- Turns a truck's concrete delivery line round its front corner.
- Datum: the joint where the bend begins. The line arrives there running forward and falling 0.68°.
- Two brackets, each 90 mm wide, clamp the straight pipe at 190 and 770 mm from the joint.
- The two pipe axes meet at 1,170 mm. The line then runs inward across the truck, square to its first course and falling 6°.
- It ends 433 mm after that corner, at a reducer to be joined on.
- Collar, clamps and reducer all suit pipe of 133 outside.
- Wet concrete with sharp aggregate at up to 80 bar, washed out every shift.

Concrete wears a bend on its outer side, so the curve should be as easy as the corner allows. The second bracket grips straight pipe up to 815 mm, and the axes meet at 1,170, which leaves 355 mm for the tangent. A 350 mm radius just fits. It also leaves 83 mm of straight pipe before the reducer, so that weld is clear of the curve.

The piece is one length of S355 tube, 133 x 6, bent cold through 90°. A single tube has no weld step inside the curve for concrete to catch on.

At 80 bar the hoop stress is 8 x 121 / 12 = 81 MPa in the straight. Bending stretches the outer wall to about 5 mm, where it is 96 MPa. A straight worn down to 3 mm would still see only about 170 MPa.

The part in OpenSCAD (millimetres):

```openscad
// Front bend. The origin is the corner where the two pipe axes meet, 1170 past the joint; x points forward, y inward across the truck, z up.

$fn = 96;

SLEW_X = 4750;
PIPE_D = 133;
PIPE_WALL = 6;
ELBOW_LEG = 175;
LINE_Y = -1400;
LINE_Z = 1382;
LINE_FALL = 0.68;
CROSS_Z = 1175;
LINE_JOINTS = [-1355, -105, 895, 3930];
WIDE_BEND = 350;
REDUCER_L = 800;
BEND_STEPS = 64;

function unit(v) = v / norm(v);
function toward(start, end, distance) = start + unit(end - start) * distance;

// Point on the falling line, x along it
function spot(x) = [x * cos(LINE_FALL), LINE_Y, LINE_Z - x * sin(LINE_FALL)];

CROSS_CORNER = [SLEW_X + 2 * ELBOW_LEG, 0, CROSS_Z];
FRONT_CORNER = spot(CROSS_CORNER[0] / cos(LINE_FALL));
REDUCER_START = toward(CROSS_CORNER, FRONT_CORNER, ELBOW_LEG + REDUCER_L);
FRONT_PATH = [for (p = [spot(LINE_JOINTS[3]), FRONT_CORNER, REDUCER_START]) p - FRONT_CORNER];

// Circle of radius r across the pipe axis; station = [x, y, heading]
function ring(station, r) = [
    for (j = [0 : $fn - 1])
        let (a = 360 * j / $fn)
        [station[0] - r * cos(a) * sin(station[2]),
         station[1] + r * cos(a) * cos(station[2]),
         r * sin(a)]
];

// Pipe along +x to the corner at the origin, then turned toward +y
module bent_pipe(leg_in, leg_out, turn, radius, d, wall) {
    setback = radius * tan(turn / 2);
    stations = concat(
        [[-leg_in, 0, 0]],
        [for (i = [0 : BEND_STEPS])
            let (a = turn * i / BEND_STEPS)
            [-setback + radius * sin(a), radius * (1 - cos(a)), a]],
        [[leg_out * cos(turn), leg_out * sin(turn), turn]]
    );
    last = len(stations) - 1;

    // Out along the outside, back along the bore
    rings = concat(
        [for (i = [0 : last]) ring(stations[i], d / 2)],
        [for (i = [last : -1 : 0]) ring(stations[i], d / 2 - wall)]
    );
    count = len(rings);

    polyhedron(
        points = [for (r = rings) for (p = r) p],
        faces = [
            for (i = [0 : count - 1])
                for (j = [0 : $fn - 1])
                    let (k = (i + 1) % count, m = (j + 1) % $fn)
                    [i * $fn + j, k * $fn + j, k * $fn + m, i * $fn + m]
        ],
        convexity = 6
    );
}

// Axes of the plane that holds both legs
along = unit(FRONT_PATH[1] - FRONT_PATH[0]);
leaving = unit(FRONT_PATH[2] - FRONT_PATH[1]);
across = unit(leaving - along * (along * leaving));
normal = cross(along, across);

multmatrix([
    [along[0], across[0], normal[0], 0],
    [along[1], across[1], normal[1], 0],
    [along[2], across[2], normal[2], 0],
    [0, 0, 0, 1]
])
    bent_pipe(
        leg_in = norm(FRONT_PATH[0]),
        leg_out = norm(FRONT_PATH[2]),
        turn = acos(along * leaving),
        radius = WIDE_BEND,
        d = PIPE_D,
        wall = PIPE_WALL
    );
```
